A 16 mm bundle of cables runs through the middle of a robot's forearm joint, inside a 21 mm hollow shaft that spins at up to 3,000 rpm, and it needs a guard that turns with the forearm instead. Measured from the face where the forearm's casting meets the steel hub on the reducer, the 21 mm bore runs through hub and shaft to 68.5 mm one way; the other way the casting has a 26 mm bore, 10 mm deep, with a counterbore 29 mm wide and 2 mm deep at that face. The cables twist up to 185° each way, the load is only their rubbing, and 150 are needed a year.

The guard has to fit between a 16 mm bundle and a 21 mm spinning bore. A 20 mm tube with a 17 mm bore leaves 0.5 mm a side to the shaft and a wall of 1.5 mm. Acetal is slippery against cable jackets and stiff enough to turn that thin; it is turned from both ends.

The tube is 79 mm long from the joint's face, so it ends 10.5 mm beyond the shaft, and the cables can't touch the shaft's rim.

It needs no screws. A 28.7 mm rim, 1.9 mm thick, lies in the casting's counterbore and is trapped by the hub when the forearm is bolted on. That keeps the tube straight: the rim's 0.1 mm of play lets it lean by only 0.24 mm at the shaft's far end. Behind the rim, a head of nearly 26 mm fills the casting's bore and centres the tube to 0.06 mm. The hub's fits in the casting and on the reducer can shift it by another 0.04 mm, so by the drawn sizes about 0.16 mm of the gap to the shaft is left. The bore's mouth there has a 2 mm chamfer, where the cables bend away.

CAD program (CadQuery, mm):

```python
"""Forearm tube."""

import cadquery as cq

FOREARM_X = -240
FOREARM_WALL_X = -252
RECESS = 2
HUB_HEIGHT = 10
PLATE_Z = 69  # z from the reducer's output face
HOLLOW = 21
LEAD_IN = 0.5

SEAT_D = 26
SEAT_DEPTH = FOREARM_X - RECESS - FOREARM_WALL_X

# The counterbore for a guard tube's rim.
RIM_SEAT_D = SEAT_D + 3
RIM_SEAT_DEPTH = 2


def guard_tube():
    """A guard tube: its rim is shut in between the link and the hub."""
    r, head, end = HOLLOW / 2 - 0.5, SEAT_D / 2 - 0.06, HUB_HEIGHT + PLATE_Z
    inside, rim, back = r - 1.5, RIM_SEAT_D / 2 - 0.15, 0.1 - RIM_SEAT_DEPTH
    return (
        cq.Workplane("XZ")
        .polyline([
            (inside, 2 - SEAT_DEPTH),
            (inside + 2, -SEAT_DEPTH),
            (head - 1, -SEAT_DEPTH),
            (head, 1 - SEAT_DEPTH),
            (head, back),
            (rim, back),
            (rim, -0.3),
            (rim - 0.3, 0),
            (r, 0),
            (r, end - 0.3),
            (r - 0.3, end),
            (inside + LEAD_IN, end),
            (inside, end - LEAD_IN),
        ])
        .close()
        .revolve(360, (0, 0, 0), (0, 1, 0))
    )


result = guard_tube()
```
